Clamps a pivot screw anywhere along a slotted lever, which is how a pressure gauge's span is set.

- Datum: the lever's back face. The lever is 8 mm wide and 1.21 mm thick, with a 2.2 mm slot along its middle.
- The M2 screw comes from the front and reaches 2.3 mm behind the datum.
- It may be clamped 8 to 12 mm from the lever's shaft, which has a 4.8 mm collar behind the lever.
- Nobody can reach behind the lever with a tool, so the part must not turn with the screw.
- A fixed plate lies 3.8 mm behind the datum. A link swings just in front of the lever.
- Load 0.3 N; dry, -40 to +60 °C.
- 10,000 a year.

With no tool behind the lever, the lever itself has to hold the nut. The nut is a 10.5 mm disc with a groove 8.3 mm wide across its front. The two lips left standing straddle the 8 mm lever and stop the nut turning, yet let it slide along the slot. They are 0.7 mm high, less than the lever's 1.21 mm, so they never reach the link.

Behind the lever the nut is 2.2 mm thick, which gives five and a half turns of M2 and leaves 1.6 mm to the fixed plate. The diameter is limited by the shaft: with the screw hard against the slot's inner end, the disc's edge passes the collar with 0.25 mm to spare.

The disc is upset from 304 wire. The groove is then milled and the hole drilled and tapped in one set-up, so that thread and groove line up.

CAD program (OpenSCAD, mm):

```openscad
// Link nut. Its lips straddle the lever, so it needs no spanner.

$fn = 96;
eps = 0.01;

CAP_W = 8;  // width of the lever
SCREW_D = 2;

// sliding nut behind the lever
NUT_D = 10.5;
NUT_T = 2.2;
NUT_LIP = 0.7;
NUT_GROOVE = CAP_W + 0.3;

module nut() {
    difference() {
        translate([0, 0, -NUT_T])
            cylinder(d = NUT_D, h = NUT_T + NUT_LIP);

        // groove between the lips
        translate([-NUT_D / 2 - eps, -NUT_GROOVE / 2, 0])
            cube([NUT_D + 2 * eps, NUT_GROOVE, NUT_LIP + eps]);

        // screw hole
        translate([0, 0, -NUT_T - eps])
            cylinder(d = SCREW_D, h = NUT_T + NUT_LIP + 2 * eps);
    }
}

nut();
```
